Two of these a year pass the drive of a small robot's gearmotors to its wheel axles, one on each side. The gear sits on an 8 mm axle between a 10 mm shoulder, taken as zero, and a collar face 13 mm further out; the axle has a flat 3.3 mm from its centre, from 0.5 to 20.5 mm. It meshes at 1:1 with a gear of module 0.8, 36 teeth and 20 degree pressure angle, 28.8 mm away, whose teeth lie between 5.5 and 13 mm, and it carries 0.3 N m steadily and 1.05 N m at stall in both directions at up to 215 rpm, uncovered in dry indoor air, with play at the teeth kept near 0.1 mm because the robot balances through it.

The ratio and centre distance fix 36 teeth of module 0.8, 30.4 mm over the tips. What remains is how to carry the torque and hold the gear on the axle.

At stall the tooth force is 1.05 / 0.0144 = 73 N. Across a 7.5 mm face that bends the teeth at about 32 MPa, little for C45. The flanks matter more: I estimate 220 MPa at the steady load and 420 MPa at stall. Unhardened steel should stand that for short stalls, and it saves heat treatment and the distortion that comes with it.

The teeth are hobbed slightly thin, for 0.08 mm of play in the pair.

A 16 mm hub, 5.5 mm long, fills the space between shoulder and teeth. Its 4 mm wall takes an M3 set screw at mid-length, which bears on the axle's flat. Hub and teeth together are 13 mm long, so the gear also sits clamped between shoulder and collar.

The part in CadQuery (millimetres):

```python
"""Wheel gear."""

import math
import cadquery as cq

EDGE = 0.3  # lead-in at both ends of the bore
AXLE_D = 8
MODULE = 0.8
TEETH = 36
BACKLASH = 0.08
GEAR_W = 7.5
WHEEL_GEAR_HUB = (16, 5.5, 3)
GEAR_D = MODULE * (TEETH + 2)


def gear_outline(z):
    """Involute teeth, 20 degrees, with a tooth on +x."""
    pitch_r, angle = MODULE * TEETH / 2, math.radians(20)
    base, root, tip = pitch_r * math.cos(angle), pitch_r - 1.25 * MODULE, GEAR_D / 2
    involute = lambda a: math.tan(a) - a
    half = lambda r: (math.pi * MODULE / 2 - BACKLASH / 2) / (2 * pitch_r) + involute(angle) - involute(math.acos(min(base / r, 1)))
    at = lambda r, a: (r * math.cos(a), r * math.sin(a))
    step, mid = 2 * math.pi / TEETH, pitch_r - 0.2 * MODULE
    outline = cq.Workplane("XY", origin=(0, 0, z)).moveTo(*at(root, -half(root)))
    for k in range(TEETH):
        a = k * step
        outline = (
            outline
            .threePointArc(at(mid, a - half(mid)), at(tip, a - half(tip)))
            .lineTo(*at(tip, a + half(tip)))
            .threePointArc(at(mid, a + half(mid)), at(root, a + half(root)))
        )
        if k < TEETH - 1:
            outline = outline.lineTo(*at(root, a + step - half(root)))
    return outline.close()


def spur_gear(bore, hub_d, hub_l, screw_d):
    screw = (
        cq.Workplane("XZ", origin=(0, 0, hub_l / 2))
        .circle(screw_d / 2)
        .extrude(-hub_d)
    )
    return (
        cq.Workplane("XY")
        .circle(hub_d / 2)
        .extrude(hub_l)
        .union(gear_outline(hub_l).extrude(GEAR_W))
        .faces("<Z")
        .workplane(origin=(0, 0, 0))
        .hole(bore)
        .edges("%CIRCLE")
        .filter(lambda e: abs(e.radius() - bore / 2) < 1e-4)
        .chamfer(EDGE)
        .cut(screw)  # tapped
    )


result = spur_gear(AXLE_D, *WHEEL_GEAR_HUB)
```
